- Carries a dispensing head along a beam, reaching round a fixed cover strip. 300 a year.
- Datum: carriage middle; x along travel, y up, z outward from the guide blocks' tops.
- Four blocks, 61.4 x 34, at x = ±42, y = ±29.5, M4 on 26 square. Belt clamp: M4 at x = ±5.5, y = -3. Home flag: M3 at x = -26, -18, y = 7.
- Bed walls end 1 below z = 0. Strip: y = ±43, z = 9 to 12.
- Head's back at z = 24: M5 at x = ±44, y = ±55; 4 mm pins at x = ±44, y = -66, 6 deep.
- A brake unit hangs from the head within 37 of the middle, top at y = -62.
- 468 between end stops, travel 300, buffers 8 long with M3 studs, at y = 0, z = 4.
- Load: 110 N, 103 in front of the head's back; 3 m/s² along x.

The head sits in front of the strip and the guides behind it, so the carriage must pass under the strip and rise on both sides. I mill it from 6061-T6 plate: an 8 mm plate with cheeks up to z = 24. That leaves 1 mm under the strip, 5 mm beside it and 12 mm in front.

Travel and buffers leave 468 - 300 - 16 = 152 mm. A length of 146 mm covers the blocks and keeps 3 mm free at each end.

The load tips the head with 110 x 103 = 11.3 N m. Over screw rows 110 mm apart this is 103 N, shared by two M5 screws. Their heads are sunk from behind.

Two ears reach down to y = -72 for the head's pins. The notch between them is 77 mm wide and stops at y = -58, 4 mm above the brake unit. Two 4 mm holes take dowels that lie against one row of blocks and square the carriage to its rail.

CAD program (build123d, mm):

```python
"""X carriage. Passes under the cover strip; its two cheeks carry the head. y is up; the guide blocks' tops, z = 0 in the brief, lie at z = 35 here."""

import math
from build123d import *

PX = (1, 0, 0)
NX = (-1, 0, 0)
PZ = (0, 0, 1)
NZ = (0, 0, -1)
SIDES = (1, -1)
CUT = Mode.SUBTRACT
LOW = (Align.CENTER, Align.CENTER, Align.MIN)
PITCH = {3: 0.5, 4: 0.7, 5: 0.8, 6: 1, 8: 1.25, 12: 1.5}  # M12 is a fine thread
CLEAR = {3: 3.4, 4: 4.5, 5: 5.5, 6: 6.6, 8: 9}
COUNTERBORE = {4: (7.5, 4.2), 5: (9.2, 5.2), 6: (11, 8)}  # across, deep
DRILL_POINT = 140  # degrees
DOWEL_D = 4
DOWEL_L = 12
DOWEL_IN = DOWEL_L / 2
AXIS_W = 100
WEB_T = 7
RAIL_Y = 29.5
BLOCK_H = 28
BLOCK_W = 34
BLOCK_HOLES = 26
BLOCK_X = 42
BLOCK_PIN_X = 35  # two dowels lie against the lower row of blocks
PLATE_LOW, PLATE_T = WEB_T + BLOCK_H, 8
PLATE_TOP = PLATE_LOW + PLATE_T
CARRIAGE_L = 146
JAW_SCREW = (5.5, -3)
FLAG_SCREWS = ((-26, 7), (-18, 7))
X_CHEEK, X_CHEEK_TOP, HEAD_SCREW = (47, 61), 59, (44, 55)
HEAD_DOWEL_Y, X_EAR, X_NOTCH = 66, 72, (38.5, 58)  # two ears hang under the carriage, and the Z brake lies between them


def facing(point, way):
    """A place at point whose z points along way, and whose y points toward +z where it can."""
    across = Vector(PZ).cross(Vector(way))
    return Plane(tuple(point), x_dir=across if across.length > 0.1 else PX, z_dir=tuple(way)).location


def block(x, y, z, mode=Mode.ADD):
    """A box between two values on each axis."""
    with Locations((sum(x) / 2, sum(y) / 2, sum(z) / 2)):
        Box(abs(x[1] - x[0]), abs(y[1] - y[0]), abs(z[1] - z[0]), mode=mode)


def rect(x, y, radius=0, mode=Mode.ADD):
    """A rectangle between two values on each axis of the sketch."""
    with Locations((sum(x) / 2, sum(y) / 2)):
        if radius:
            RectangleRounded(abs(x[1] - x[0]), abs(y[1] - y[0]), radius, mode=mode)
        else:
            Rectangle(abs(x[1] - x[0]), abs(y[1] - y[0]), mode=mode)


def boss(points, way, d, length, mode=Mode.ADD):
    with Locations(*[facing(p, way) for p in points]):
        Cylinder(d / 2, length, align=LOW, mode=mode)


def drill(points, way, d, depth):
    boss(points, way, d, depth, CUT)


def counterbore(points, way, thread, depth):
    drill(points, way, CLEAR[thread], depth)
    drill(points, way, *COUNTERBORE[thread])


def drill_point(points, way, d):
    with Locations(*[facing(p, way) for p in points]):
        Cone(d / 2, 0, d / 2 / math.tan(math.radians(DRILL_POINT / 2)), align=LOW, mode=CUT)


def tap(points, way, thread, depth):
    """A blind thread, with the tap drill's run-out and point behind it."""
    core = thread - PITCH[thread]
    drilled = depth + math.ceil(2 * PITCH[thread])
    drill(points, way, thread, depth)
    drill(points, way, core, drilled)
    drill_point([Vector(p) + Vector(way) * drilled for p in points], way, core)


def ream(points, way, d, depth):
    """A blind seat for a dowel, with the drill's run-out and point behind it."""
    drill(points, way, d, depth)
    drill(points, way, d - 0.2, depth + 0.6)
    drill_point([Vector(p) + Vector(way) * (depth + 0.6) for p in points], way, d - 0.2)


def square(x, y, dx, dy=None):
    """Four points about x, y."""
    return [(x + i * dx / 2, y + j * (dy or dx) / 2) for i in SIDES for j in SIDES]


def at_z(points, z):
    return [(x, y, z) for x, y in points]


def corners(sketch, *points):
    return [v for v in sketch.vertices() if any(math.hypot(v.X - x, v.Y - y) < 0.01 for x, y in points)]


def block_screws(blocks):
    return [p for x, y in blocks for p in square(x, y, BLOCK_HOLES)]


def jaw_screws(y):
    return [(s * JAW_SCREW[0], y + JAW_SCREW[1]) for s in SIDES]


def block_pins(blocks):
    y = min(y for _, y in blocks) + BLOCK_W / 2 + DOWEL_D / 2
    return [(s * BLOCK_PIN_X, y, PLATE_LOW) for s in SIDES]


def carriage_seats(blocks, drive_y, ends):
    """Holes in a carriage for guide blocks and their dowels, belt jaw, flag and buffers."""
    drill(block_pins(blocks), PZ, DOWEL_D, PLATE_T)
    counterbore(at_z(block_screws(blocks) + jaw_screws(drive_y), PLATE_TOP), NZ, 4, PLATE_T)
    drill([(x, drive_y + y, PLATE_TOP) for x, y in FLAG_SCREWS], NZ, 3, PLATE_T)
    for x, way in zip(ends, (PX, NX)):
        tap([(x, 0, PLATE_LOW + PLATE_T / 2)], way, 3, 8)


BLOCKS = square(0, 0, 2 * BLOCK_X, 2 * RAIL_Y)
CARRIAGE_ENDS = (-CARRIAGE_L / 2, CARRIAGE_L / 2)
HEAD_SCREWS = square(0, 0, 2 * HEAD_SCREW[0], 2 * HEAD_SCREW[1])
HEAD_DOWELS = [(s * HEAD_SCREW[0], -HEAD_DOWEL_Y, X_CHEEK_TOP) for s in SIDES]

half, (notch, notch_top) = AXIS_W / 2 + 1, X_NOTCH
with BuildPart() as carriage:
    with BuildSketch(Plane.XY.offset(PLATE_LOW)) as outline:
        RectangleRounded(CARRIAGE_L, 2 * X_CHEEK[0] + 2, 2)
        rect((-half, half), (-X_EAR, X_CHEEK[1]), 2)
        fillet(corners(outline, *square(0, 0, 2 * half, 2 * X_CHEEK[0] + 2)), 7)
        rect((-notch, notch), (-2 * X_EAR, -notch_top), 6.5, CUT)
    extrude(amount=X_CHEEK_TOP - PLATE_LOW)
    block(CARRIAGE_ENDS, (-X_CHEEK[0] - 1, X_CHEEK[0] + 1), (PLATE_TOP, X_CHEEK_TOP), CUT)
    for s in SIDES:
        block((s * half, s * CARRIAGE_L), (-X_CHEEK[1], X_CHEEK[1]), (PLATE_TOP, X_CHEEK_TOP), CUT)
    carriage_seats(BLOCKS, 0, CARRIAGE_ENDS)
    counterbore(at_z(HEAD_SCREWS, PLATE_LOW), PZ, 5, X_CHEEK_TOP - PLATE_LOW)
    ream(HEAD_DOWELS, NZ, DOWEL_D, DOWEL_IN)

result = carriage.part
```
